The elevon of a small foam drone swings on this piece, which also closes the gap to the wing. Measure from the hinge line, and along it from the wing's root joint.
- The elevon swings 25° up and down, all through each flight.
- Gap between wing and elevon: 3 mm, centred on the hinge line.
- Wing side: lies between two foam faces that reach 9 mm ahead of the line.
- Elevon side: enters a groove 1.1 mm high, whose floor is 9.5 mm behind the line. At the gap the groove runs from about 21 to 250 mm along; its ends lie parallel to the aircraft's centreline, 27° off square.
- It takes up to 7 N of air load across the gap.
- It may resist with at most 0.05 N m at full swing, yet should centre the elevon when the drive is off.
- 3,000 a year, the same piece left and right.

A film in bending has no play, needs no pins and seals the gap over its own length. Polyester is springy enough to bring a free elevon back to the middle. It doesn't centre one whose drive, a geared servo, is switched off but still coupled: the film pushes with only 1.7 N mm per degree, so 10 N mm of friction in the gears leaves the elevon 6° off, and such gears commonly have more. A film thick enough to overcome them would resist too much, so the servo must run to the middle before its power is cut. If the power fails in flight, this need is missed.

Thickness settles everything. At 0.15 mm, bent by 25° over the 3 mm gap, the surface strain is 0.15 x 0.436 / (2 x 3) = 1.1 per cent, which polyester takes elastically. The resistance is 4,000 MPa x 223 x 0.15³ / 12 / 3 x 0.436 / (1 - 0.38²) = 43 N mm, under the 50 allowed. The last term, with polyester's Poisson's ratio, counts because so wide a film can't curl crosswise. Twice the thickness would resist eight times as much.

The film is 223 mm long, from 26 to 249 mm along the hinge, so its square corners stay inside the slanted groove. It is 18.5 mm wide and fills the depth on both sides.

Glue grips smooth polyester poorly, so twelve 3 mm holes in a row 5 mm behind the hinge line let it key through inside the groove. Outline and holes are cut in one stroke of a steel-rule die. The plain rectangle turns over for the other wing.

The part in OpenSCAD (millimetres):

```openscad
// Hinge flexure.

$fn = 96;

// along the hinge line, and across it
flexure = [26, 249, -9.5, 9];
flexure_t = 0.15;

// holes that key the glue
flexure_key = 3;
flexure_keys = 12;

eps = 0.01;

module oblong(x0, x1, y0, y1) {
    translate([x0, y0])
        square([x1 - x0, y1 - y0]);
}

module flexure_keys() {
    s0 = flexure[0];
    s1 = flexure[1];
    n0 = flexure[2];
    for (k = [0 : flexure_keys - 1])
        translate([s0 + (s1 - s0) * (k + 0.5) / flexure_keys, n0 + 1.5 * flexure_key])
            circle(d = flexure_key);
}

linear_extrude(height = flexure_t, center = true)
    difference() {
        oblong(flexure[0], flexure[1], flexure[2], flexure[3]);
        flexure_keys();
    }
```
